A camera mast of 40 × 40 × 2 mm steel tube stands between two 3 mm steel side plates, whose inner faces are 40 mm apart, and M6 bolts clamp the three together at up to 6 kN each. Two bolts cross the tube, where both its walls have 10.1 mm holes to take the piece, and a third ties the plates together where there is no tube between them. We need the piece that keeps each of the three from squeezing the tube or drawing the plates together. The joint lives outdoors on a shaking vehicle and must not loosen. At 60 vehicles a year that makes 180.

Clamped directly, the tube's 2 mm walls would bow in and the bolt would lose its tension; between the bare plates there is nothing to clamp at all. A plain sleeve of exactly the 40 mm gap solves both, and one length serves all three bolts.

I saw it from 10 × 1.5 mm S235 tube. The 7 mm bore passes an M6 bolt with 1 mm to spare. The ring has π/4 × (10² − 7²) = 40 mm² of metal, so 6 kN gives 150 MPa, below the 235 MPa yield. A class 8.8 bolt tightened to its usual limit, around 10 kN, would give 250 MPa and make the sleeve yield, so the tightening torque has to be kept to.

Mild steel can be welded into the mast or between the plates, so the sleeves cannot drop out when the mast is taken off, and they are coated along with those parts.

The model, in FreeCAD:

```python
"""Mast sleeve."""

import FreeCAD as App
import Part
from FreeCAD import Vector

BOX = 40
MAST_SLEEVE = (10, 1.5)

d = MAST_SLEEVE[0]
bore = MAST_SLEEVE[0] - 2 * MAST_SLEEVE[1]
length = BOX

sleeve = Part.makeCylinder(d / 2, length)
sleeve = sleeve.cut(Part.makeCylinder(bore / 2, length))

result = sleeve
Part.show(result)
```
